- Joins a robot arm's elbow drive to its forearm, turning the line by 90°. 100 a year.
- Datum: the point where the two axes cross.
- Drive side: face 72 mm from the datum. The drive's hub, 101.9 diameter and 11 long, enters here. It has eight radial M4 threads, 5.5 behind the face.
- A rubber lip seal runs on this face at 104 to 106 diameter. The neighbouring barrel is 120 across.
- Forearm side: face 105 mm from the datum. A spigot of 64.96 diameter and 7.7 long enters, with six radial M3 threads 4.5 behind the face. The forearm is 75 across and seats on the face.
- Three leads of up to 2 mm pass through, from the hub's centre to the forearm's 50 mm bore.
- Load: 67 N m about the drive's axis, 157 N m at peak.
- Indoors, wiped with disinfectant; no ledges that hold dirt.

The part is a hollow bend between two precise seats. A bend like this can't be milled out from its ends, and a die isn't repaid by 100 a year. So I cast it in sand, in A356, on one core, and machine only the two ends.

The outside runs from 114 mm, 3 mm inside the drive's barrel all round, to the forearm's 75 mm, with a fuller back than a plain quarter bend. The wall is about 5 mm. Near the forearm the section is 74.6 over 65 mm, with a section modulus of about 17,300 mm³, so the full 157 N m bends it to about 9 MPa.

The seats are bored 102 x 11 and 65 x 8 mm. Behind them the core leaves openings of 90 and 56 mm, so each seat ends on a shoulder and the leads pass freely. The screws enter radially with sunk heads, which leaves the drive-side face whole for the seal and the outside smooth to wipe. The casting is painted.

CAD program (FreeCAD, mm):

```python
"""Elbow."""

import math
import FreeCAD as App
import Part
from FreeCAD import Vector

CLEAR = {2.5: 2.9, 3: 3.4, 4: 4.5, 5: 5.5, 6: 6.6, 8: 9}
SINK, SINK_UNDER = 2.24, 0.3  # ISO 10642 head over thread, and how far it lies under a round face
LEAD_IN = 0.5
LARGE = dict(
    port=72, port_d=114, opening=90,
    hub=102, hub_t=11, hub_screw=4, hub_screws=8, hub_screw_z=5.5)
SMALL = dict(
    port_d=75, opening=56,
    hub=65, hub_t=8, hub_screw=3, hub_screws=6, hub_screw_z=4.5)
ELBOW_REACH, ELBOW_BEND, ELBOW_CUFF, ELBOW_STEP, ELBOW_WALL, ELBOW_FULL = 105, 91, 14, 0.2, 5, 2.5
X, Y, Z = Vector(1, 0, 0), Vector(0, 1, 0), Vector(0, 0, 1)


def frame(at, z, x):
    """A place with its z along z and its x along x."""
    return App.Placement(at, App.Rotation(x, z.cross(x), z, "ZXY"))


def polar(radius, angle, z=0):
    return Vector(radius * math.cos(math.radians(angle)), radius * math.sin(math.radians(angle)), z)


def circle_of(pcd, count, z=0, start=0):
    return [polar(pcd / 2, start + 360 * k / count, z) for k in range(count)]


def radial(diameter, count, z):
    """Places round a cylinder, each looking outward."""
    return [App.Placement(p, App.Rotation(Z, Vector(p.x, p.y, 0))) for p in circle_of(diameter, count, z, 180 / count)]


def sunk_hole(d, depth, under=0):
    """The room of an ISO 10642 screw under z = 0."""
    head = SINK * d + 2 * under
    sink = (head - CLEAR[d]) / 2
    cone = Part.makeCone(CLEAR[d] / 2, head / 2, sink, Vector(0, 0, -sink))
    return cone.fuse(Part.makeCylinder(CLEAR[d] / 2, depth - sink, Vector(0, 0, -depth)))


def port_cut(j):
    """The seat of a hub under z = 0, and the ring of screws that holds it."""
    diameter, hub = j["port_d"], j["hub"]
    lead_in = Part.makeCone(hub / 2, hub / 2 + LEAD_IN, LEAD_IN, Vector(0, 0, -LEAD_IN))
    seat = Part.makeCylinder(hub / 2, j["hub_t"] - LEAD_IN, Vector(0, 0, -j["hub_t"]))
    hole = sunk_hole(j["hub_screw"], (diameter - hub) / 2 + 1, SINK_UNDER)
    holes = [hole.transformed(p.toMatrix()) for p in radial(diameter, j["hub_screws"], -j["hub_screw_z"])]
    return lead_in.multiFuse([seat] + holes)


ELBOW_PORT = frame(Vector(0, LARGE["port"], 0), Y, X)
ELBOW_END = frame(Vector(ELBOW_REACH, 0, 0), X, Y)


def elbow_section(angle):
    """Place and diameter of the elbow at this much of its quarter turn, between the throat and the back."""
    big, small, top = LARGE["port_d"] / 2, SMALL["port_d"] / 2, LARGE["port"] - ELBOW_CUFF
    c, s = math.cos(math.radians(angle)), math.sin(math.radians(angle))
    full = (abs(c) ** ELBOW_FULL + s ** ELBOW_FULL) ** (-1 / ELBOW_FULL)
    throat = Vector(ELBOW_BEND - (ELBOW_BEND - big) * c, top - (top - small) * s, 0)
    back = Vector(ELBOW_BEND - (ELBOW_BEND + big) * c * full, top - (top + small) * s * full, 0)
    across = throat - back
    return frame((throat + back) * 0.5, across.cross(Z), across), across.Length


def elbow_body(wall=0):
    """The elbow's outside, or with a wall its inside."""
    sections = []
    for place, diameter in map(elbow_section, range(0, 91, 15)):
        circle = Part.Wire(Part.makeCircle(diameter / 2 - (wall or ELBOW_STEP)))
        sections.append(circle.transformed(place.toMatrix()))
    bend = Part.makeLoft(sections, True, False, False, 8)
    cuffs = []
    for end, j, cuff in ((ELBOW_PORT, LARGE, ELBOW_CUFF), (ELBOW_END, SMALL, ELBOW_REACH - ELBOW_BEND)):
        radius = (j["opening"] if wall else j["port_d"]) / 2
        cuffs.append(Part.makeCylinder(radius, cuff, Vector(0, 0, -cuff)).transformed(end.toMatrix()))
    return bend.multiFuse(cuffs)


elbow = elbow_body().cut(elbow_body(ELBOW_WALL))
for end, j in ((ELBOW_PORT, LARGE), (ELBOW_END, SMALL)):
    elbow = elbow.cut(port_cut(j).transformed(end.toMatrix()))

result = elbow
Part.show(result)
```
